Please design the elevator for a small survey aeroplane, 5,000 a year.

Use the hinge line as datum. It runs along the upper rear edge of the fixed tailplane, with y aft.
- The fixed tailplane's rear face stands 0.5 mm ahead of the line and is 10.5 mm thick. Its upper and lower sides both close in toward the rear at a slope of 0.085.
- The opening is 459 mm long.
- A control horn is let into the underside, 56 mm left of the middle and 17 mm behind the hinge. Its tongue is 11 mm long, 4 mm deep and 1.8 mm thick.

The surface swings 20° up and 20° down. In an 80 km/h dive the air resists with 0.11 N m about the hinge. It may reach 50 mm aft. Keep it light: weight this far back upsets the balance.

The surface continues the tailplane's section, so it is a plain wedge: 10.5 mm thick at the hinge and 3 mm at the rear edge, 44 mm behind the line. It is 456 mm long, which leaves 1.5 mm at each end of the opening.

Moulded solid in bead foam of 30 g/l, its 112 cm³ weigh about 3.4 g, so coring it would save little. The flat upper side makes a simple parting face for the mould.

The hinge line is on top, so when the surface swings down its lower front edge moves toward the tailplane. That edge is cut back in a 30° bevel, which leaves room beyond the 20° asked. The same sloping face gives hinge tape a place to stick, as well as the top.

The horn's slot is 2.4 mm wide, 12.6 mm long and 4.1 mm deep, so the tongue has glue all round it.

Plain foam is too limp in twist. The right-hand end is 284 mm from the horn, and with a shear modulus of about 3 MPa for the foam, the dive's 0.11 N m, spread along the surface, would twist that end back by over 40°, more than the whole 20° of throw. So a 4 x 3 mm carbon tube 450 mm long is glued into a groove in the upper side, 7 mm behind the hinge line. With a shear modulus of about 4 GPa, the tube has a twisting stiffness of 0.069 N m², and the foam brings it to about 0.079 N m². The 284 mm take 0.069 N m of the load, so their end twists by 0.069 x 0.284 / (2 x 0.079) = 0.12 rad, about 7°. At full throw in the dive it still stands at 13°.

The groove is 4.2 mm wide and deep, with a round bottom, and leaves 2 mm of foam to the bevel and 2.5 mm to the horn's slot. Glue fills it level, so that 19 mm hinge tape, centred on the hinge line, sticks right across it. The tube weighs 3.8 g and the glue up to 2 g, which brings the elevator to about 9 g. The aeroplane has to be balanced with that weight.

CAD program (FreeCAD, mm):

```python
"""Elevator. x runs left along the hinge line from the horn, which is 56 mm left of the middle; y points aft and z up."""

import math
import FreeCAD as App
import Part
from FreeCAD import Vector

FOAM_DRAFT = 2
GLUE = 0.1  # room for glue round what is let into the foam
EDGE = 3  # trailing edges
TAIL_SLOPE = 0.085
ELEVATOR_CHORD, ELEVATOR_LONG = 44, 456
ELEVATOR_HORN_X = 56
HINGE_GAP = 1
BEVEL = 30
HORN_Y = 17
HORN_BLADE = 1.8
HORN_TONGUE = (11, 4)
STIFFENER_D, STIFFENER_Y = 4, 7  # a carbon tube 4 x 3, 450 long, glued in against twist


def tan(degrees):
    return math.tan(math.radians(degrees))


def box_points(u0, u1, v0, v1):
    return [(u0, v0), (u1, v0), (u1, v1), (u0, v1)]


ELEVATOR_THICK = EDGE + 2 * ELEVATOR_CHORD * TAIL_SLOPE  # at the hinge
SLOPE_ANGLE = math.degrees(math.atan(TAIL_SLOPE))


def surface_section():
    """A wedge, bevelled under the hinge so that it can swing toward the horn."""
    front = HINGE_GAP / 2
    heel = front + tan(BEVEL) * ELEVATOR_THICK / (1 + tan(BEVEL) * TAIL_SLOPE)
    return [
        (front, -front * TAIL_SLOPE),
        (ELEVATOR_CHORD, -ELEVATOR_CHORD * TAIL_SLOPE),
        (ELEVATOR_CHORD, ELEVATOR_CHORD * TAIL_SLOPE - ELEVATOR_THICK),
        (heel, heel * TAIL_SLOPE - ELEVATOR_THICK),
    ]


def horn_slot():
    long, deep = HORN_TONGUE
    wires = []
    for z in (-1, deep + GLUE):
        inset = (z + 1) * tan(1)
        u = HORN_BLADE / 2 + 0.3 - inset
        v = long / 2 + 0.8 - inset
        points = [Vector(x, y, z) for x, y in box_points(-u, u, -v, v)]
        wires.append(Part.makePolygon(points + points[:1]))
    slot = Part.makeLoft(wires, True, True)
    horn = App.Placement(
        Vector(0, HORN_Y, HORN_Y * TAIL_SLOPE - ELEVATOR_THICK),
        App.Rotation(Vector(1, 0, 0), SLOPE_ANGLE),
    )
    return slot.transformed(horn.toMatrix())


def stiffener_groove():
    """A channel in the upper side, round at its bottom and open at both ends."""
    r, start = STIFFENER_D / 2 + GLUE, -ELEVATOR_HORN_X - ELEVATOR_LONG / 2 - 1
    spread = r + (r + 1) * tan(FOAM_DRAFT)
    corners = [
        Vector(start, STIFFENER_Y + r, -r),
        Vector(start, STIFFENER_Y + spread, 1),
        Vector(start, STIFFENER_Y - spread, 1),
        Vector(start, STIFFENER_Y - r, -r),
    ]
    edges = [Part.LineSegment(a, b).toShape() for a, b in zip(corners, corners[1:])]
    edges.append(Part.Arc(corners[-1], Vector(start, STIFFENER_Y, -2 * r), corners[0]).toShape())
    groove = Part.Face(Part.Wire(edges)).extrude(Vector(ELEVATOR_LONG + 2, 0, 0))
    return groove.rotated(Vector(0, 0, 0), Vector(1, 0, 0), -SLOPE_ANGLE)


points = [Vector(-ELEVATOR_HORN_X - ELEVATOR_LONG / 2, y, z) for y, z in surface_section()]
part = Part.Face(Part.makePolygon(points + points[:1])).extrude(Vector(ELEVATOR_LONG, 0, 0))
part = part.cut(horn_slot())
part = part.cut(stiffener_groove())

result = part
Part.show(result)
```
